- One of five equal-turn coils in a two-pole rotor, which form two parallel paths between the brushes. This kind is wound first, and later coils cross over its ends, so it must lie low there.
- Target for the whole rotor: 10.7 V of back-EMF at 14,700 rpm, with 0.36 mWb a pole.
- Current: 5 A a path in ten-minute runs, about 43 A for one second at stall.
- It surrounds two teeth of a core 28 mm long with 0.8 mm insulators on its ends. It shares each slot with another coil.
- The two ends go to commutator hooks 24.7 mm behind the core's middle, at 5.83 mm radius and 36° to either side of the coil's middle.
- The slot's mouth passes wire up to 1.8 mm.
- One million a year.

The turns follow from the speed. 10.7 V at 1,540 rad/s needs 6.9 mN m/A, and with ten coil sides at 0.36 mWb that is 12 turns.

The wire is enamelled copper, 0.7 mm bare and 0.73 mm over the enamel. At 5 A it carries 13 A/mm², which only the short runs allow. A coil takes about 1.2 m of it, or 0.054 ohm.

It is wound straight onto the insulated core, in four columns of three at a 0.77 mm pitch. Three layers rise only 2.3 mm above the insulator, and the next coil crosses on top of them. The columns spiral inward and outward in turn, so both ends finish on the outside of the winding's front end. From there they run back through the slots, and each turns in to its own hook without crossing the coil's turns.

The model, in build123d:

```python
"""Inner coil."""

import math
from build123d import *

TEETH = 5
TOOTH_ANGLE = 360 / TEETH
CORE_Z = -25.5  # its middle, a little behind the magnets' middle, so that they draw it onto the ball bearing
LAMINATIONS = 56  # the die gauges the strip and parts the pack at 28 +-0.25, whatever the count
LAMINATION_T = 0.5
CORE_L = LAMINATIONS * LAMINATION_T
INSULATOR_T = 0.8
WIRE_D = 0.7
ENAMEL = 0.015
WIRE_PITCH = 0.77
COIL_COLUMNS = 4
COIL_LAYERS = 3
COIL_X = 3.8  # first column, beside the insulator's sleeve
COIL_Y = 7.95  # first lane, against the insulator's arm
COIL_LIFT = 0.37
WIRE_BEND_R = 0.9
COIL_CROWN = 1.2  # by which the corners grow rounder from level to level
LEAD_RUN = 2.4  # straight into the hook
LEAD_ANGLE = 37
COMMUTATOR_D = 11
HOOK_GAP = 0.66  # as hot-staked: it flattens the wire
HOOK_Z = -50.2  # leaves 1.9 between the hooks and the last coil
HOOK_R = (COMMUTATOR_D + HOOK_GAP) / 2  # where the wire lies


def radial(radius, angle):
    return Vector(radius, 0).rotate(Axis.Z, angle)


def coil_corners(level):
    """The wire's corners and their radii, from hook to hook, round the two teeth beside +x.

    The core's middle is at z = 0. The columns spiral inward and outward in turn, so that both
    leads come out on top. A coil of a higher level is wound later and crosses over its neighbours.
    """
    half = TOOTH_ANGLE / 2

    def corner(column, lane, side, layer, end):
        z = CORE_L / 2 + INSULATOR_T + COIL_LIFT + (level * COIL_LAYERS + layer) * WIRE_PITCH
        return Vector(COIL_X + column * WIRE_PITCH, side * (COIL_Y + lane * WIRE_PITCH), end * z), WIRE_BEND_R + level * COIL_CROWN + layer * WIRE_PITCH

    turns = []
    for column in range(COIL_COLUMNS):
        inward = column % 2 == 0
        for layer in range(COIL_LAYERS)[:: -1 if inward else 1]:
            turns += [corner(column, layer + inward, -1, layer, 1), corner(column, layer, 1, layer, 1),
                      corner(column, layer, 1, layer, -1), corner(column, layer + (not inward), -1, layer, -1)]
    turns = turns[:-2]

    def lead(side, last, run):
        z = HOOK_Z - CORE_Z
        hook = radial(HOOK_R, side * half) + (0, 0, z)
        return [(Vector(last.X, last.Y, z), WIRE_BEND_R), (hook + radial(run, side * (LEAD_ANGLE + 90)), WIRE_BEND_R), (hook, 0)]

    first_run = (radial(HOOK_R, half).X - COIL_X) / math.sin(math.radians(LEAD_ANGLE))
    return lead(-1, turns[0][0], first_run)[::-1] + turns + lead(1, turns[-1][0], LEAD_RUN)


level = 0

points, radii = zip(*coil_corners(level))
with BuildPart() as coil:
    with BuildLine() as path:
        FilletPolyline(*points, radius=radii[1:-1])
    with BuildSketch(Plane(points[0], z_dir=points[1] - points[0])):
        Circle(WIRE_D / 2 + ENAMEL)
    sweep(path=path.wire())

result = coil.part
```
